- Gripping lever of a small air gripper. Dimensions in mm from the pivot axis and the jaw's mid-plane.
- Swings 15.1 degrees outward and 5.1 inward, 180 times a minute, on a pressed-in bush 4.016 x 6.8.
- Sits in a slot 7 wide. The floor is 4.2 behind the pivot, and 5.0 behind it from 6 inboard onward. The body's front is 6 ahead and its side 4 outboard.
- Driven by a roller 3.96 in diameter and 2.3 long. Its axis is 10 inboard and moves from 2.7 ahead to 0.9 behind. It lies 1.1 to 3.4 to one side of the mid-plane.
- A 2 thick tongue fills the middle; the opposite jaw's drive takes the other side.
- Fingertips: M3 screws 12 and 18 ahead, the outer 3 from the end; saddles suit a 7 wide jaw.
- Roller force: 34 N gripping, 82 N if blocked.
- Indoor air, greased.
- 6,000 a year; one part number for left and right.

The roller's line contact reaches about 840 MPa when the jaw is blocked, so the flanks must be hard. I mill the jaw from C45 flat bar, harden the fork, grind the working faces and blacken it.

The finger is 5 mm thick and 6.93 mm wide. The arm is cut to a 2.37 mm blade on one side of the mid-plane, which clears the tongue and lets the same jaw, turned over, serve the other side.

The fork is 4 mm wide, 0.04 mm over the roller. A 4.1 mm relief at its root lets the ground flanks run out. Each tine is 1.45 mm wide there. Bending peaks slightly deeper, at about 82 x 1.93 / (2.37 x 1.64² / 6) = 150 MPa, low for this steel.

The heel is cut at 15 degrees, so it lies square in the slot when the jaw is open. A 4 mm eye takes the bush.

The model, in CadQuery:

```python
"""Jaw."""

from math import cos, radians, sin, tan
import cadquery as cq

SLOT_W = 7
M3 = 3
MOUTH_BREAK = 0.1
LEAD_IN = 0.3
TONGUE_T = 2
TONGUE_PLAY = 0.1
JAW_L, JAW_W, JAW_PLAY, TIP_R = 21, 5, 0.07, 0.3
TIP_HOLE_EDGE, TIP_HOLE_PITCH = 3, 6
ARM_W, ARM_TIP_W, ARM_TAPER_AT, ARM_L, HUB_L = 7, 6, 9.5, 11.7, 5
HEEL_START, HEEL_L, HEEL_ANGLE, HEEL_R = 3, 5.9, 15, 1.2  # the heel lies square in the slot when the jaw is open
NECK_R, THROAT_R = 2.5, 2.2
FORK_W, FORK_ROOT, FORK_RELIEF_D, BLADE_LEAD = 4, 9.3, 4.1, 0.5
EYE_D = 4
JAW_T = SLOT_W - JAW_PLAY
BLADE_Z = TONGUE_T / 2 + TONGUE_PLAY
TIP_HOLES = [TIP_HOLE_EDGE - JAW_L, TIP_HOLE_EDGE + TIP_HOLE_PITCH - JAW_L]


def jaw_outline():
    """The L of finger and arm, before the fork is cut."""
    side, arm, tine = JAW_W / 2, ARM_W / 2, ARM_TIP_W / 2
    tips, neck, throat = [(-JAW_L, side), (-JAW_L, -side)], (-HEEL_START, -side), (-arm, side)
    slope = radians(HEEL_ANGLE)
    heel = (HEEL_L * cos(slope) - HEEL_START, -side - HEEL_L * sin(slope))
    back = (arm, heel[1] + (arm - heel[0]) / tan(slope))
    outline = cq.Sketch().polygon(
        [*tips, neck, heel, back, (arm, ARM_TAPER_AT), (tine, ARM_L), (-tine, ARM_L), (-arm, ARM_TAPER_AT), throat, tips[0]]
    )
    for corner, radius in ((neck, NECK_R), (heel, HEEL_R), (throat, THROAT_R), (tips[0], TIP_R), (tips[1], TIP_R)):
        outline = outline.reset().vertices(cq.selectors.NearestToPointSelector((*corner, 0))).fillet(radius)
    return outline.reset()


outline = jaw_outline()
jaw = (
    cq.Workplane("XY", origin=(0, 0, -JAW_T / 2))
    .placeSketch(outline)
    .extrude(JAW_T)
    .faces("|Z")
    .edges()
    .chamfer(LEAD_IN)
)

# The arm is a blade along one side, so that the rod's tongue lies between the two jaws' blades
jaw = jaw.cut(
    cq.Workplane("XY", origin=(0, HUB_L, -BLADE_Z)).box(2 * ARM_W, ARM_L, JAW_T, centered=(True, False, False))
)
jaw = jaw.edges("|X").edges(">Y").edges(">Z").chamfer(BLADE_LEAD)

# Fork for the roller, with a lead-in; its ground flanks run out into a relief
fork_end = cq.Workplane("XY", origin=(0, ARM_L, 0))
jaw = (
    jaw.cut(fork_end.rect(FORK_W, 2 * (ARM_L - FORK_ROOT)).extrude(-JAW_T))
    .cut(cq.Workplane("XY", origin=(0, FORK_ROOT, 0)).circle(FORK_RELIEF_D / 2).extrude(-JAW_T))
    .cut(fork_end.polygon(4, FORK_W + 2 * LEAD_IN).extrude(-JAW_T))
)

# Eye for the bush
jaw = (
    jaw.copyWorkplane(cq.Workplane("XY", origin=(0, 0, JAW_T / 2)))
    .hole(EYE_D)
    .edges("%CIRCLE")
    .edges(cq.selectors.BoxSelector((-1, -1, -JAW_T), (1, 1, JAW_T)))
    .chamfer(LEAD_IN)
)

# M3 holes for the fingertip
jaw = (
    jaw.copyWorkplane(cq.Workplane("XZ", origin=(0, -JAW_W / 2, 0)))
    .pushPoints([(x, 0) for x in TIP_HOLES])
    .cskHole(M3, M3 + 2 * MOUTH_BREAK, 90)
)

result = jaw
```
